An air piston for a 50 mm bore is split across its middle into two identical pieces; design that piece. Heights run from the joint plane.
- Rod: 13.95 mm pilot through the middle. A 20 mm shoulder or washer bears at 4 mm, clamping with 18 kN.
- Shared between both pieces, centred on the plane: a magnet ring 44 x 34 x 4 mm; a wear ring of 46.9 mm bore, 4 mm wide; an O-ring of 14 mm bore and 1.5 mm cord on the rod.
- One lip seal per piece, 50 x 42 x 3.25 mm, lips outward.
- One elastomer stop ring per piece, base 37.7 mm across, with a barb of 39.3 mm in its lowest 1.35 mm. It is 6.5 mm tall, sits at 4 mm and snaps in.
- The stop ring passes on 7.2 kN and gives by up to 1.7 mm, at 80 °C; air pressure reaches 10 bar.
- At the stroke's end a cap stands at 10.5 mm.
- 6,000 a year, for -20 to +80 °C.

Splitting the piston lets the magnet go in, and one drawing serves all 6,000 pieces a year. They are turned from 6061-T6 bar, and the magnet's pocket is milled.

Each piece is 49.2 mm across and 8.5 mm high, 2 mm short of the cap, so the stop ring lands first and, pressed in by 1.7 mm, still keeps the metal 0.3 mm off the cap. The middle web is 4 mm thick and takes the clamping.

The magnet's pocket is 2.1 mm deep, half the magnet plus play, so the metal closes before the magnet is squeezed. Outside it a rim reaches the joint plane, and the wear ring lies on metal over its whole width.

A 1.5 mm chamfer at the bore makes half of a vee groove for the O-ring. In the outer face, a 38 mm recess with a 39.6 mm undercut catches the stop ring's barb. The wall is 1.2 mm between this undercut and the seal groove, and 1 mm between that groove and the magnet's pocket.

CAD program (CadQuery, mm):

```python
"""Piston half. The face that meets the other half lies on z = 0."""

import math
import cadquery as cq

LEAD_IN = 0.5
EDGE_BREAK = 0.3
PILOT_D = 14  # centres both piston halves
PISTON_D, PISTON_HALF = 49.2, 8.5
PISTON_SEAL_ROOT_D = 42
PISTON_GROOVE_WIDTH = 3.5
PISTON_LAND = 1
WEAR_SEAT_D, WEAR_SEAT_WIDTH = 46.9, 4.2  # ISO 10766; the halves' rims meet over the magnet and carry the ring's whole width
MAGNET_D, MAGNET_BORE, MAGNET_WIDTH, MAGNET_PLAY = 44, 34, 4, 0.2
PISTON_ORING_CHAMFER = 1.5
RECESS_D, RECESS_DEPTH, UNDERCUT_D, UNDERCUT_WIDTH = 38, 4.5, 39.6, 1.5
PISTON_WEB = PISTON_HALF - RECESS_DEPTH
SEAL_HEEL = WEAR_SEAT_WIDTH / 2 + PISTON_LAND
MAGNET_HUB_D, MAGNET_POCKET_D, MAGNET_POCKET_DEPTH = MAGNET_BORE - MAGNET_PLAY, MAGNET_D + MAGNET_PLAY, (MAGNET_WIDTH + MAGNET_PLAY) / 2


def half_section(*corners):
    """The half section of a round piece or hole, through corners given as (diameter, z)."""
    return cq.Workplane("XZ").polyline([(d / 2, z) for d, z in corners]).close()


def rims(part, d, *heights):
    """The round edges of diameter d at the given heights of a piece whose axis is z."""
    circles = part.edges("%CIRCLE").vals()
    return [e for e in circles if math.isclose(2 * e.radius(), d) and any(abs(e.Center().z - z) < 1e-6 for z in heights)]


groove_end = SEAL_HEEL + PISTON_GROOVE_WIDTH
section = half_section(
    (PILOT_D, 0), (WEAR_SEAT_D, 0), (WEAR_SEAT_D, WEAR_SEAT_WIDTH / 2), (PISTON_D, WEAR_SEAT_WIDTH / 2),
    (PISTON_D, SEAL_HEEL), (PISTON_SEAL_ROOT_D, SEAL_HEEL), (PISTON_SEAL_ROOT_D, groove_end), (PISTON_D, groove_end), (PISTON_D, PISTON_HALF),
    (RECESS_D, PISTON_HALF), (RECESS_D, PISTON_WEB + UNDERCUT_WIDTH), (UNDERCUT_D, PISTON_WEB + UNDERCUT_WIDTH),
    (UNDERCUT_D, PISTON_WEB), (PILOT_D, PISTON_WEB))
magnet_pocket = cq.Workplane("XY").circle(MAGNET_POCKET_D / 2).circle(MAGNET_HUB_D / 2).extrude(MAGNET_POCKET_DEPTH)

half = section.revolve(360, (0, 0, 0), (0, 1, 0)).cut(magnet_pocket)
half = half.newObject(rims(half, PILOT_D, 0)).chamfer(PISTON_ORING_CHAMFER)
half = half.newObject(rims(half, PISTON_D, PISTON_HALF) + rims(half, RECESS_D, PISTON_HALF)).chamfer(LEAD_IN)
half = half.newObject(
    rims(half, MAGNET_HUB_D, 0) + rims(half, MAGNET_POCKET_D, 0) + rims(half, PILOT_D, PISTON_WEB)
).chamfer(EDGE_BREAK)

result = half
```
